Design the piece that holds the belt drive on top of our gantry's steel spine. Datum: x = 0 on the drive's axis, y = 0 at the spine's front face (plus is rearward), z = 0 on its top.

- Spine: M5 threads at x ±25, y 14, in a 5 mm wall.
- Reducer, from behind: face at y 36, axis at z 39, pilot 40, four M5 threads on a 52 circle at 45°.
- Pulley: 45 over its flanges, from y 4 to 24. The belt pulls toward -x with 400 N in each of two strands at rest; the drive makes them differ by up to 360 N, on a pitch radius of 20.
- Plate for the pulley's front bearing: it bears at y -4, with M5 screws at x ±15 and 4 mm dowels at x ±6, all at z 6.
- On a face at x -32: a rubber end buffer with M4 stud at y 4, z 8, and a finger guard with M3 screws at y 29.5, z 30 and 42.

120 a year, indoors.

Reducer, front bearing plate and spine must stay square to each other, so one piece of 6061 milled from plate carries all three. It is an L, 64 wide: a foot 12 thick and an upright 10 thick and 70 high. The pulley runs in the open corner, 4.5 mm over the foot.

The belt's 800 N at 39 mm height tips the piece with 31 N m about its left edge, and the drive's 360 N at 20 mm radius adds up to 7 N m. The far foot screw, 57 mm away, would then see about 670 N, little for an M5.

The pulley's flange passes 2 mm in front of the upright and would catch the reducer's screw heads, so these are sunk 5 mm, flush. The reducer's pilot sits in a bore of 40.05. Dowels place the bearing plate, since screws in clearance holes would let the two bearings go out of line. The foot's front edge is thick enough for those threads and for the buffer's.

CAD program (CadQuery, mm):

```python
"""Drive housing."""

import cadquery as cq

PITCH = {3: 0.5, 4: 0.7, 5: 0.8, 6: 1, 8: 1.25, 16: 2}
CLEAR = {3: 3.4, 4: 4.5, 5: 5.5, 6: 6.6, 8: 9}
COUNTERBORE = {3: 6, 4: 7.5, 5: 9.5}
LEAD_IN = 0.4
DOWEL = 4
DOWEL_L = 16
DOWEL_TIGHT = 3.98
SPINE_H = 60
X_BELT_Y = 14
X_BELT_Z = 99
DRIVE_FOOT_HOLES = [(-25, X_BELT_Y), (25, X_BELT_Y)]
SUPPORT_Y, SUPPORT_SCREWS, SUPPORT_DOWELS = (-14, -4), [(-15, 6), (15, 6)], [(-6, 6), (6, 6)]
NIP_HOLES = [(29.5, 30), (29.5, 42)]
REDUCER_Y = 36
BUFFER_AT = (4, 8)


def sunk(body, points, inward, profile):
    """Holes of that (diameter, depth) profile, measured from a face into the piece."""
    tool = (
        cq.Workplane("XZ")
        .polyline([(d / 2, depth) for d, depth in profile])
        .close()
        .revolve(360, (0, 0), (0, 1))
        .val()
    )
    for at in points:
        body = body.cut(tool.moved(cq.Plane(at, normal=inward).location))
    return body


def tapped(body, points, inward, m, depth):
    """Blind threads; the core hole goes two pitches deeper and ends in the drill's point."""
    core, full = m - PITCH[m], depth + 2 * PITCH[m]
    return sunk(body, points, inward, [(0, 0), (m, 0), (m, depth), (core, depth), (core, full), (0, full + 0.3 * core)])


def dowelled(body, points, inward):
    """Blind reamed holes that grip half of a dowel; the pilot goes deeper and ends in the drill's point."""
    core, depth = DOWEL - 0.2, DOWEL_L / 2 + 0.5
    return sunk(
        body,
        points,
        inward,
        [(0, 0), (DOWEL_TIGHT, 0), (DOWEL_TIGHT, depth), (core, depth), (core, depth + 1), (0, depth + 1 + 0.3 * core)],
    )


def seat(body, points, inward, d, depth):
    """A bored seat with its lead-in."""
    return sunk(body, points, inward, [(0, 0), (d + 2 * LEAD_IN, 0), (d, LEAD_IN), (d, depth), (0, depth)])


def make_drive_housing():
    """Carries the reducer, the plate for the pulley's front bearing, an end buffer and a finger guard"""
    axis_z, front = X_BELT_Z - SPINE_H, SUPPORT_Y[1]
    body = (
        cq.Workplane("YZ")
        .polyline([(front, 0), (REDUCER_Y, 0), (REDUCER_Y, 70), (REDUCER_Y - 10, 70), (REDUCER_Y - 10, 12), (front, 12)])
        .close()
        .extrude(32, both=True)
    )
    body = (
        body.copyWorkplane(cq.Workplane("XY", origin=(0, 0, 12)))
        .pushPoints(DRIVE_FOOT_HOLES)
        .hole(CLEAR[5])
    )
    body = seat(body, [(0, REDUCER_Y, axis_z)], (0, -1, 0), 40.05, 10)
    body = (
        body.copyWorkplane(cq.Workplane("XZ", origin=(0, REDUCER_Y - 10, axis_z)))
        .polarArray(52 / 2, 45, 360, 4)
        .cboreHole(CLEAR[5], COUNTERBORE[5], 5)
    )
    body = tapped(body, [(x, front, z) for x, z in SUPPORT_SCREWS], (0, 1, 0), 5, 11.5)
    body = dowelled(body, [(x, front, z) for x, z in SUPPORT_DOWELS], (0, 1, 0))
    body = tapped(body, [(-32, *BUFFER_AT)], (1, 0, 0), 4, 10)
    body = tapped(body, [(-32, y, z) for y, z in NIP_HOLES], (1, 0, 0), 3, 7)
    return body


result = make_drive_housing()
```
